Between each motor and its rotor on our small quadcopter, a thin bare shaft is left on which hair and thread can wind. Cover it with something that spins along with the shaft.

Heights are from the top face of the motor's can. The shaft is 0.8 mm across. A fixed nose, 2.2 across, stands up to 0.3. The rotor's underside is at 3.2. Two fixed hooks that hold the motor come to within 3.05 of the shaft's centre, between heights 0.3 and 1.5. Speed reaches 36,000 rpm. There are four per toy, so 400,000 a year.

At 400,000 a year this is a small PP moulding, light and soft enough to press onto a steel shaft.

The bore is 0.74 mm on a 0.8 mm shaft, so it grips without glue and turns with the shaft. Both ends of the bore have a 0.2 mm lead-in, so it can go on either way up.

It is 2.5 mm long. Pushed up against the rotor, it fills the space from 0.7 to 3.2 and spins 0.4 mm clear of the motor's fixed nose. The outside is 3.3 mm, four times the shaft's diameter, so a hair has little thin spindle left to wind on. That leaves 1.4 mm to the hooks.

CAD program (CadQuery, mm):

```python
"""Shaft sleeve. Covers the shaft between motor and rotor, and turns clear of the motor's nose.

z = 0 is the sleeve's lower end, 0.7 above the top face of the motor's can; z points to the rotor.
"""

import cadquery as cq

LEAD_IN = 0.2
SHAFT_BORE = 0.74
SLEEVE_D = 3.3
SLEEVE_L = 2.5

result = (
    cq.Workplane("XY")
    .circle(SLEEVE_D / 2)
    .circle(SHAFT_BORE / 2)
    .extrude(SLEEVE_L)
    .edges("%CIRCLE")
    .edges(cq.selectors.RadiusNthSelector(0))
    .chamfer(LEAD_IN)
)
```
